An air cylinder's braking is set by hand with this screw, which throttles the air leaving at the end of a stroke. All depths are from the body's outer face.

- It sits in a brass sleeve with an M4x0.5 thread from 5.9 to 10.5, the last 1.25 mm being the tap's lead.
- It closes a 1.5 mm orifice that starts 11.3 deep.
- Above the thread is a 5 mm gland for a 3.2 x 1 O-ring, which must stay inside it.
- A lip of 4.3 mm bore, from 2.1 to 2.5 deep, is formed after the screw is in. It must stop the screw at three turns open.
- The head turns in an 8.5 mm pocket, by screwdriver, and lies within the face at one turn open.
- Air at 15 bar pushes it out with 29 N.
- 6,000 a year, two per cylinder.

Fine control comes from the cone. At a 12° half angle and 0.5 mm pitch, one turn opens a ring of π/4 × (1.5² - 1.287²) = 0.47 mm² in the orifice.

A 4 mm neck leaves room for the formed lip. Below it, a 4.9 mm shoulder meets the lip at three turns. The O-ring groove follows directly, 1.4 mm wide on a 3.3 mm root, and stays in the gland from shut to fully open. It also serves as the thread's relief.

When the needle is shut, its thread reaches no further than the start of the tap's lead, so the cone seats and the thread does not jam.

The head is 7.5 mm across, with a slot 1.2 mm wide and 0.7 mm deep. It lies 0.1 mm under the face at one turn open. Stainless steel 303 turns cleanly and does not rust in moist air. Cone, thread, groove and neck are cut in one chucking.

The part in OpenSCAD (millimetres):

```openscad
// Cushion needle, drawn one turn open. Its origin lies in the body's outer face, and z points out of the body.

$fn = 96;
eps = 0.01;

EDGE = 0.3;  // broken edges and small lead-ins
POCKET_D = 8.5;
LIP_END = 2.5;
SMALL_GLAND_W = 1.4;
// M4x0.5, with the tap's lead
NEEDLE_THREAD_D = 4;
NEEDLE_PITCH = 0.5;
TAPPED_END = 10.5;
ORIFICE_D = 1.5;
ORIFICE_AT = 11.3;
// turns from its seat: as set, and at the opening stop
NEEDLE_OPEN = 1;
NEEDLE_TURNS = 3;
HEAD_D = 7.5;
HEAD_TOP = 0.1;
HEAD_END = 1.3;
SLOT_W = 1.2;
SLOT_DEPTH = 0.7;
NECK_D = 4;
STEM_D = 4.9;
NECK_END = LIP_END + (NEEDLE_TURNS - NEEDLE_OPEN) * NEEDLE_PITCH;  // the shoulder that meets the sleeve's lip
// the gasket's groove is also the thread's relief
STEM_END = NECK_END + 0.5;
NEEDLE_ROOT_D = 3.3;
NEEDLE_THREAD_END = TAPPED_END - (2.5 + NEEDLE_OPEN) * NEEDLE_PITCH;  // when shut, it is still clear of the tap's lead
CONE_ANGLE = 12;  // half angle of the metering cone
NEEDLE_TIP = 12.4;

// The half section of a round piece, through [diameter, z] points.
module half_section(points) {
    polygon([for (p = points) [p[0] / 2, p[1]]]);
}

// The needle's cone, which fills the orifice when the needle is screwed home.
function cone_d(depth) =
    ORIFICE_D + 2 * (ORIFICE_AT - NEEDLE_OPEN * NEEDLE_PITCH - depth) * tan(CONE_ANGLE);

small = EDGE / 2;

module needle() {
    difference() {
        rotate_extrude()
            half_section([
                [0, -HEAD_TOP],
                [HEAD_D - 2 * small, -HEAD_TOP],
                [HEAD_D, -HEAD_TOP - small],
                [HEAD_D, -HEAD_END],
                [NECK_D, -HEAD_END],
                [NECK_D, -NECK_END],
                [STEM_D, -NECK_END],
                [STEM_D, -STEM_END],
                // square groove
                [NEEDLE_ROOT_D, -STEM_END],
                [NEEDLE_ROOT_D, -STEM_END - SMALL_GLAND_W],
                [NEEDLE_THREAD_D, -STEM_END - SMALL_GLAND_W],
                [NEEDLE_THREAD_D, EDGE - NEEDLE_THREAD_END],
                [NEEDLE_THREAD_D - 2 * EDGE, -NEEDLE_THREAD_END],
                [cone_d(NEEDLE_THREAD_END), -NEEDLE_THREAD_END],
                [cone_d(NEEDLE_TIP), -NEEDLE_TIP],
                [0, -NEEDLE_TIP]
            ]);

        // screwdriver slot
        translate([-POCKET_D / 2, -SLOT_W / 2, -HEAD_TOP - SLOT_DEPTH])
            cube([POCKET_D, SLOT_W, SLOT_DEPTH + eps]);
    }
}

needle();
```
